A small heat press stands between two side plates; this is the right one, 1,000 a year. Datum: y rearwards from the front bezel's rear edge, z up from the bench.

- Two crossbeams butt on the inner face at z 87.5 and 281.6. Each has 4 mm dowels at y −2 and 49 and M4 screws at y 9 and 37. Pressing forces them apart with 250 N at y 16; the dowels set them parallel.
- Outer screws: M4 at z 31 and M3 at z 339, both at y 30, 130, 230; M3 at y −24, z 175 and 205.
- Bezel screw: 9 mm inboard, y 0, z 322, driven from the rear by a straight driver.
- Rear panel at y 257.5: M3, 8 mm inboard, z 55, 175, 295.
- Circuit board on M3 standoffs: y 132 and 232, z 200 and 290.
- Cable tie at (112, 205); stick-on pads outside at (−10, 70) and (−10, 210).
- Close the drawer opening's side, z 95 to 163.5, forward to y −48.

The press load is checked first. With the force at y 16, the front dowel takes 250 × 33 / 51 = 162 N. On 1.9 mm of DC01 steel that is 162 / (4 × 1.9) = 21 MPa, which is light. The dowel holes are reamed to 4.03 mm, while the M4 holes are 4.5 mm, so the dowels position the beams and the screws only clamp.

The plate is laser cut, folded and powder coated. Its front edge leans forward in the middle and ends in a rounded tongue reaching y −50, which lines the drawer opening.

Two flanges turn inwards. A tab 18 mm square takes the bezel screw. The rear flange runs from z 45 to 305 and stops there on purpose: carried on to z 322, it would block the driver. Clinch nuts and standoffs press into 4.2 mm holes, and two slots hold the cable tie.

CAD program (CadQuery, mm):

```python
"""Right side plate."""

import math

import cadquery as cq

STRIP_Z = 347
T_FRAME = 1.9
T_PANEL = 1.52
T_SHIELD = 0.61
BASE_Z, FRAME_X, BACK = 19, 79, 257.5
BASE_SCREWS = [(y, 31) for y in (30, 130, 230)]
STRIP_SCREWS = [(y, 339) for y in (30, 130, 230)]
REAR_SCREW_X = 71
REAR_SCREW_ZS = (55, 175, 295)
OPENING_Z = 95
LINTEL_Z = 163.5
BEZEL_SCREW_X, BEZEL_SCREW_ZS, BEZEL_HOLE = 70, (32, 322), 3.9
LINER_SCREWS = [(-24, 175), (-24, 205)]
PLATE_Y, TRAY_Z, DRAWN_OUT = -114, 107, 130
PRESS_Y = PLATE_Y + DRAWN_OUT
FRONT_Z = 129
SLIDE_H = 13
ANVIL = (2 * FRAME_X, 80, 10)
END_SCREW_YS, DOWEL_YS = (-7, 21), (-18, 33)  # in the ends of anvil and bridge; the dowels set them parallel and carry the press's load
DOWEL_HOLE = 4.03
ANVIL_Z = TRAY_Z - T_PANEL - SLIDE_H - ANVIL[2]
PLATEN = (126, 88, 14)
PLATEN_Z = 166
SPACER_H = 12
AIR_GAP = 15
SPRING_L = 28
PRESSURE = (120, 70, 10)
BRIDGE = (2 * FRAME_X, 68, 16)
BUSH = (14, 30)
BUSH_FLANGE = (18, 2)
SHIELD_Z = PLATEN_Z + PLATEN[2] + SPACER_H
PRESSURE_Z = SHIELD_Z + T_SHIELD + AIR_GAP
CROSSHEAD_Z = PRESSURE_Z + PRESSURE[2] + SPRING_L
BRIDGE_Z = CROSSHEAD_Z - BUSH_FLANGE[1] + BUSH[1]
MAIN_AT = (182, 245)
MAIN_HOLES = (100, 90)
MAIN_SPOTS = [(i * MAIN_HOLES[0] / 2, j * MAIN_HOLES[1] / 2) for i in (1, -1) for j in (1, -1)]
MAIN_SCREWS = [(MAIN_AT[0] + y, MAIN_AT[1] + z) for y, z in MAIN_SPOTS]
HEAD_TIE = (112, 205)
PRESS_SCREWS, DOWELS = ([(PRESS_Y + y, z) for z in (ANVIL_Z + ANVIL[2] / 2, BRIDGE_Z + BRIDGE[2] / 2) for y in ys] for ys in (END_SCREW_YS, DOWEL_YS))
CLEAR = {3: 3.4, 4: 4.5, 5: 5.5}
CLINCH_HOLE = {3: 4.2, 4: 5.4}
REAR = (0, 1, 0)
FORE = (0, -1, 0)


def flange(corner, out, length, height, t):
    """A square bend and its leg; corner is the middle of the outer edge, as if it were sharp."""
    r = t
    c = math.sqrt(0.5)
    return (
        cq.Workplane(cq.Plane(origin=corner, xDir=out, normal=(0, 0, out[1])))
        .moveTo(-t, r + t)
        .lineTo(-t, height)
        .lineTo(0, height)
        .lineTo(0, r + t)
        .threePointArc(((r + t) * (c - 1), (r + t) * (1 - c)), (-r - t, 0))
        .lineTo(-r - t, t)
        .threePointArc((-r - t + r * c, r + t - r * c), (-t, r + t))
        .close()
        .extrude(length / 2, both=True)
    )


t = T_FRAME

plate = (
    cq.Workplane("YZ")
    .polyline([(2 * t, BASE_Z + 2), (BACK - 2 * t, BASE_Z + 2), (BACK - 2 * t, STRIP_Z - 2), (2 * t, STRIP_Z - 2), (2 * t, 305), (-41, 250), (-41, 80), (2 * t, 40)])
    .close()
    .extrude(t)
)
lining = (  # lines the opening
    cq.Workplane("YZ")
    .center(-41, FRONT_Z + 1)
    .rect(18, LINTEL_Z - OPENING_Z + 3)
    .extrude(t)
    .edges("|X")
    .fillet(2)
)
plate = (
    plate.union(lining)
    .union(flange((t, 0, BEZEL_SCREW_ZS[1]), FORE, 18, 18, t))
    .union(flange((t, BACK, REAR_SCREW_ZS[1]), REAR, 260, 17, t))  # ends under the bezel screws, which a long driver reaches from the rear
)

# holes in the flanges
plate = plate.cut(
    cq.Workplane("XZ")
    .center(BEZEL_SCREW_X - FRAME_X, BEZEL_SCREW_ZS[1])
    .circle(BEZEL_HOLE / 2)
    .extrude(-t)
)
plate = plate.cut(
    cq.Workplane("XZ", origin=(0, BACK, 0))
    .pushPoints([(REAR_SCREW_X - FRAME_X, z) for z in REAR_SCREW_ZS])
    .circle(CLINCH_HOLE[3] / 2)
    .extrude(t)
)

# holes in the plate
for points, d in [
    (BASE_SCREWS + PRESS_SCREWS, CLEAR[4]),
    (DOWELS, DOWEL_HOLE),
    (STRIP_SCREWS + LINER_SCREWS, CLEAR[3]),
    (MAIN_SCREWS, CLINCH_HOLE[3]),
]:
    plate = plate.cut(cq.Workplane("YZ").pushPoints(points).circle(d / 2).extrude(t))

# a pair of slots for a cable tie
plate = plate.cut(
    cq.Workplane("YZ")
    .pushPoints([(HEAD_TIE[0] + y, HEAD_TIE[1]) for y in (-3, 3)])
    .rect(2, 5)
    .extrude(t)
)

result = plate
```
